The front bearing of a meter's 1 g rotor needs a support across the frame. Use the spindle's axis as origin, on the plane of the frame's two posts, with x along the line through them.

The posts take 2.2 mm screws at x = ±16.5. Pegs 1.5 mm across and 1.3 high stand at x = ±12. In the middle a brass bush with a 2.8 mm shank is fixed by rolling over its tail, and a spring washer 5.6 mm across presses on the front face.

The pointer's crank swings past at this height, on one side only: from 42 to 138 degrees from the x axis, 2 mm wide, between radii 3.25 and 3.8. A hairspring lies 2.5 mm behind. An AC coil starts 16 mm behind, so nothing here may be magnetic. Transport shocks reach 15 g. We build 50,000 a year.

Shock loads are tiny: 1 g at 15 g is 0.15 N. What counts is where the holes lie, since they align the two bearings. So the bridge is flat brass C260, 0.76 mm thick, with outline and holes cut in one stroke. Brass is non-magnetic and stands the rolling of the bush.

One peg enters a round 1.6 mm hole, which fixes the position. The other enters a slot 2.1 mm long, which fixes the angle and forgives an error in spacing. The screw holes are 2.4 mm, so the screws only clamp.

The end pads are 5.4 mm wide, but that width cannot run through. At the end of its swing the crank's corner comes within 3.25 sin 42° - 1 × cos 42° = 1.4 mm of the centreline. Next to the eye I therefore waist the strip to 2.4 mm. The eye is an ellipse, 6.6 × 5.6 mm, under the spring washer.

The model, in CadQuery:

```python
"""Bridge."""

import math

import cadquery as cq

BRIDGE_EYE = 6.6
PLATE = 0.76
POST_X = 16.5
PEG_X = 12
PEG_D = 1.5
CLEAR = 2.4
SHANK_D = 2.8
STAKE_PLAY = 0.05
WASHER_D = 5.6
POSTS = [(s * POST_X, 0) for s in (1, -1)]

EYE_A, EYE_B = BRIDGE_EYE / 2, WASHER_D / 2
WAIST = 2.4 / 2  # waisted for the pointer's crank
END_R = 5.4 / 2
FILLET = 0.4

# centres of the round ends of each slot-shaped pad
inner_x = PEG_X - (POST_X - PEG_X) - 0.5
outer_x = POST_X + 0.5

# fillet between waist and pad
reach = math.sqrt((END_R + FILLET) ** 2 - (WAIST + FILLET) ** 2)
pad_fillet_x = inner_x - reach
ratio = END_R / (END_R + FILLET)
pad_x, pad_y = inner_x - reach * ratio, (WAIST + FILLET) * ratio

# fillet between waist and elliptical eye: t is the ellipse parameter where they touch
t = 0.0
for _ in range(30):
    normal = math.hypot(EYE_B * math.cos(t), EYE_A * math.sin(t))
    t = math.asin((WAIST + FILLET) / (EYE_B + FILLET * EYE_A / normal))
normal = math.hypot(EYE_B * math.cos(t), EYE_A * math.sin(t))
eye_x, eye_y = EYE_A * math.cos(t), EYE_B * math.sin(t)
eye_fillet_x = eye_x + FILLET * EYE_B * math.cos(t) / normal

# upper half of the outline, from right to left
plan = (
    cq.Workplane("XY")
    .moveTo(outer_x + END_R, 0)
    .threePointArc(
        (outer_x + END_R * math.sqrt(0.5), END_R * math.sqrt(0.5)), (outer_x, END_R)
    )
    .lineTo(inner_x, END_R)
    .tangentArcPoint((pad_x, pad_y), relative=False)
    .tangentArcPoint((pad_fillet_x, WAIST), relative=False)
    .lineTo(eye_fillet_x, WAIST)
    .tangentArcPoint((eye_x, eye_y), relative=False)
    .ellipseArc(EYE_A, EYE_B, math.degrees(t), 180 - math.degrees(t))
    .tangentArcPoint((-eye_fillet_x, WAIST), relative=False)
    .lineTo(-pad_fillet_x, WAIST)
    .tangentArcPoint((-pad_x, pad_y), relative=False)
    .tangentArcPoint((-inner_x, END_R), relative=False)
    .lineTo(-outer_x, END_R)
    .tangentArcPoint((-outer_x - END_R, 0), relative=False)
    .mirrorX()
)

bridge = (
    plan.extrude(PLATE)
    .pushPoints([(0, 0)])
    .circle((SHANK_D + STAKE_PLAY) / 2)
    .pushPoints(POSTS)
    .circle(CLEAR / 2)
    .pushPoints([(PEG_X, 0)])
    .circle(PEG_D / 2 + 0.05)
    .pushPoints([(-PEG_X, 0)])
    .slot2D(0.5 + PEG_D + 0.1, PEG_D + 0.1)
    .cutBlind(PLATE)
)

result = bridge
```
